This part closes the top of a shielded jack and, squeezed by hand against its counterpart below, drives a wire cap home with 100 N; 500,000 a year. From the middle of the jack's face, it turns on two 1.2 mm spring pins 12.5 mm back and 7.5 mm up, which end 7.3 mm either side, outside a frame 13 mm wide whose side tabs reach 2.4 to 3.5 mm up. Ahead of 10.8 mm back, the frame steps out to 14.5 mm wide and 8 mm up, and the opened arms come to rest on this step. The cap's rounded edge, 7.6 mm up, must be pushed forward 2.1 mm to 26.5 mm back during the last 19 degrees; the counterpart offers barbs 29.05 mm back and 6.8 mm below the middle, standing out to 7.05 mm either side from flanks at 6.6 mm, a finger latch fills the centre to 20.2 mm back, an 8 mm cable leaves at the rear, and neighbouring jacks limit the width to 16 mm.

The cover must shield, press and lock, and a nickel-plated zinc casting does all three in one piece. It is an open channel with a 0.7 mm roof and 0.65 mm sides; slides form the hinge eyes and lock windows.

Between the arms there is no roof ahead of 20.4 mm, which clears the latch. Two curved cams inside drive the cap with an even torque, estimated at 1,200 N mm with friction. On the grip lines, about 13 mm from the hinge, that takes 92 N.

Zinc springs back from little, so the locking tongues are long. Slits free them from near the roof, 14.5 mm above the catch. Riding 0.3 mm over a barb gives 3 x 85,000 x 0.65 x 0.3 / (2 x 14.5²) = 118 MPa.

Heels inside land on the frame shortly after the click, so a harder squeeze does not load the cap. Draft brings the width to 14.8 mm at the tongues' tips.

The part in CadQuery (millimetres):

```python
"""Upper shell."""

import cadquery as cq
from math import cos, radians, sin, tan

DRAFT, CORE_DRAFT = 0.5, 1
SLOPE, CORE_SLOPE = tan(radians(DRAFT)), tan(radians(CORE_DRAFT))
FIT = 0.1
EDGE_R = 0.25
ROOT_R = 0.3
SINK = 0.3  # how far a feature reaches into the wall that it stands on
FACE_R = 0.5
STEP_Y = 10.8
TUBE_END_Y, TAB_END_Y, TAB_H = 18.2, 24.4, (7, 4.8)
EYE_R = 1.5  # of the shells' arms, which open until they lie against the step
PIVOT_Y, PIVOT_Z = STEP_Y + EYE_R + 2 * FIT, 7.5
HINGE_D = 1.2
SHELL_W = 14.5
SHELL_Z = PIVOT_Z + EYE_R
SHELL_END_Y = 30.5
SIDE_T, ROOF_T, UPPER_ROOF_Y = 0.65, 0.7, 20.4
INNER_X, CEILING_Z = SHELL_W / 2 - SIDE_T, SHELL_Z - ROOF_T
GRIPS, GRIP_Y, GRIP_PITCH, GRIP_R, GRIP_W, GRIP_H = 5, 22.6, 1.5, 14, 0.5, 0.12
GRIP_L, GRIP_L_STEP = 7.7, 0.3
RECESS_X, RECESS_W, RECESS_R, RECESS_Y, RECESS_DEPTH = 5.9, 1.15, 0.4, (24.6, 29.3), 0.25
EYE_ARC = 144
SEAM_Y = 20.5
SEAM_GAP = 0.35
UPPER_LAP_Y = 26.3
LAP_X = 5.9
HEEL_X = 5.75
HEEL_Y = (22, 23.5)
CAM_X, CAM_Y, CAM_Z = (4.2, 6.2), (25.7, 27.4), 2  # y at the roof and where the curve ends: an even torque over 19 degrees
CABLE_D = 8.2
LENGTH = 36
TONGUE_Y, TONGUE_ROOT_Z, TONGUE_L, TONGUE_BEVEL, SLIT_W, POCKET_X = 27.6, 7.7, 8.2, 0.7, 0.5, 5.6
LOCK_Y = 29.05
LOCK_DEPTH = 6.8
LOCK_WINDOW = (1.7, 1.2)
HEEL_GAP = 0.1
BARB_H = 0.45


def block(x, y, z):
    """A box between pairs of coordinates."""
    middle = (sum(x) / 2, sum(y) / 2, sum(z) / 2)
    return cq.Workplane("XY", origin=middle).box(x[1] - x[0], y[1] - y[0], z[1] - z[0])


def hollow(plan):
    """A hollow under the ceiling, from its plan there. Its walls lean out on the way down."""
    depth = 2 * SHELL_Z
    return (
        cq.Workplane("XY", origin=(0, 0, CEILING_Z - depth))
        .polyline(plan)
        .close()
        .offset2D(depth * SLOPE, "intersection")
        .extrude(depth, taper=DRAFT)
    )


def shell_room(lap_y):
    """The hollow of a shell, open at the front. Its sides step in at lap_y, in front of the lock."""
    end_y = SHELL_END_Y - ROOF_T
    front = hollow([(-INNER_X, 0), (INNER_X, 0), (INNER_X, lap_y), (-INNER_X, lap_y)])
    rear = hollow([(-LAP_X, 0), (LAP_X, 0), (LAP_X, end_y), (-LAP_X, end_y)])
    front = front.faces(">Z").edges("<X or >X").fillet(ROOT_R)
    rear = rear.faces(">Z").edges("not <Y").fillet(ROOT_R)
    return front.union(rear)


def tongue_room():
    """The pockets behind the tongues, open to the rear, which also bevel their tips."""
    front = TONGUE_Y - 2 * FIT
    pocket = hollow([(INNER_X, front), (INNER_X, LENGTH), (POCKET_X, LENGTH), (POCKET_X, LOCK_Y)])
    bevel = (
        cq.Workplane("XZ", origin=(0, front, 0))
        .polyline([
            (INNER_X, SINK + TONGUE_BEVEL - TONGUE_L),
            (INNER_X, -SHELL_Z),
            (INNER_X + BARB_H, -SHELL_Z),
            (INNER_X + BARB_H, -TONGUE_L),
        ])
        .close()
        .extrude(front - LENGTH)
    )
    return pocket.union(bevel).mirror("YZ", union=True)


def grip_line(y, length):
    """A raised arc with round ends, its middle at y."""
    half = length / 2 / GRIP_R
    inner, outer = GRIP_R - GRIP_W / 2, GRIP_R + GRIP_W / 2

    def at(radius, angle):
        return radius * sin(angle), y + GRIP_R - radius * cos(angle)

    return (
        cq.Workplane("XY", origin=(0, 0, SHELL_Z))
        .moveTo(*at(inner, -half))
        .threePointArc(at(inner, 0), at(inner, half))
        .tangentArcPoint(at(outer, half), relative=False)
        .threePointArc(at(outer, 0), at(outer, -half))
        .tangentArcPoint(at(inner, -half), relative=False)
        .close()
        .extrude(GRIP_H)
        .faces(">Z")
        .edges()
        .chamfer(GRIP_H / 2)
    )


# a channel with two eyes, two heels, two cams and half of the cable hole
height = SHELL_Z + TONGUE_L
shell = (
    cq.Workplane("XY", origin=(0, SHELL_END_Y / 2, -TONGUE_L))
    .rect(SHELL_W - 2 * FACE_R, SHELL_END_Y - 2 * FACE_R)
    .offset2D(FACE_R + height * SLOPE)
    .extrude(height, taper=DRAFT)
    .faces(">Z")
    .edges()
    .fillet(EDGE_R)
)
eye = [
    (PIVOT_Y + EYE_R * cos(radians(angle)), PIVOT_Z + EYE_R * sin(radians(angle)))
    for angle in (90 + EYE_ARC / 2, 90 + EYE_ARC)
]
side = (
    cq.Workplane("YZ")
    .moveTo(PIVOT_Y, SHELL_Z)
    .threePointArc(*eye)
    .lineTo(SEAM_Y, SEAM_GAP)
    .lineTo(TONGUE_Y, SEAM_GAP)
    .lineTo(TONGUE_Y, -TONGUE_L)
    .lineTo(LENGTH, -TONGUE_L)
    .lineTo(LENGTH, SHELL_Z)
    .close()
    .moveTo(PIVOT_Y, PIVOT_Z)
    .circle(HINGE_D / 2)
    .extrude(SHELL_W, both=True)
)
shell = (
    shell.intersect(side)
    .cut(block((-INNER_X, INNER_X), (0, LENGTH), (-SHELL_Z, SEAM_GAP)))
    .cut(shell_room(UPPER_LAP_Y))
    .cut(block((-INNER_X, INNER_X), (0, UPPER_ROOF_Y), (0, SHELL_Z)))  # no roof between the arms
)

# heels that land on the body's tabs just after the lock clicks, and cams that drive the cap home
heel_x, cam_y = (HEEL_X, INNER_X + SINK), (CAM_Y[0] - SINK, SHELL_END_Y - SINK)
heels_and_cams = (
    cq.Workplane("XY", origin=(0, 0, CEILING_Z))
    .moveTo(sum(heel_x) / 2, sum(HEEL_Y) / 2)
    .rect(heel_x[1] - heel_x[0], HEEL_Y[1] - HEEL_Y[0])
    .moveTo(sum(CAM_X) / 2, sum(cam_y) / 2)
    .rect(CAM_X[1] - CAM_X[0], cam_y[1] - cam_y[0])
    .extrude(-CEILING_Z, taper=DRAFT)
    .mirror("YZ", union=True)
)
heel_and_cam_side = (
    cq.Workplane("YZ")
    .moveTo(CAM_Y[1] + CAM_Z * CORE_SLOPE, SEAM_GAP)
    .lineTo(CAM_Y[1], CAM_Z)
    .tangentArcPoint((CAM_Y[0], CEILING_Z), relative=False)
    .lineTo(LENGTH, CEILING_Z)
    .lineTo(LENGTH, SEAM_GAP)
    .close()
    .moveTo(TUBE_END_Y, TAB_H[0] / 2 + HEEL_GAP)
    .lineTo(TAB_END_Y, TAB_H[1] / 2 + HEEL_GAP)
    .lineTo(TAB_END_Y, CEILING_Z)
    .lineTo(TUBE_END_Y, CEILING_Z)
    .close()
    .extrude(SHELL_W, both=True)
)
shell = shell.union(heels_and_cams.intersect(heel_and_cam_side))

cable = cq.Workplane("XZ", origin=(0, SHELL_END_Y, 0)).circle(CABLE_D / 2).extrude(2 * ROOF_T, both=True)
shell = shell.cut(cable).cut(tongue_room())

# slits that free the tongues, and their windows
slits = (
    cq.Workplane("YZ", origin=(INNER_X, 0, 0))
    .moveTo(TONGUE_Y - SLIT_W / 2, 0)
    .slot2D(2 * TONGUE_ROOT_Z + SLIT_W, SLIT_W, 90)
    .moveTo(LOCK_Y, -LOCK_DEPTH + LOCK_WINDOW[1] / 2)
    .rect(*LOCK_WINDOW)
    .extrude(2 * SIDE_T)
    .mirror("YZ", union=True)
)
shell = shell.cut(slits)

# grip lines
for k in range(GRIPS):
    shell = shell.union(grip_line(GRIP_Y + k * GRIP_PITCH, GRIP_L + k * GRIP_L_STEP))

# recesses that run out toward the front
length = RECESS_Y[1] - RECESS_Y[0]
recesses = (
    cq.Workplane(cq.Plane((0, RECESS_Y[0], SHELL_Z), (1, 0, 0), (0, RECESS_DEPTH, length)))
    .pushPoints([(RECESS_X, 0), (-RECESS_X, 0)])
    .rect(RECESS_W - 2 * RECESS_R, 2 * length - 2 * RECESS_R)
    .offset2D(RECESS_R)
    .extrude(ROOF_T)
)
shell = shell.cut(recesses)

result = shell
```
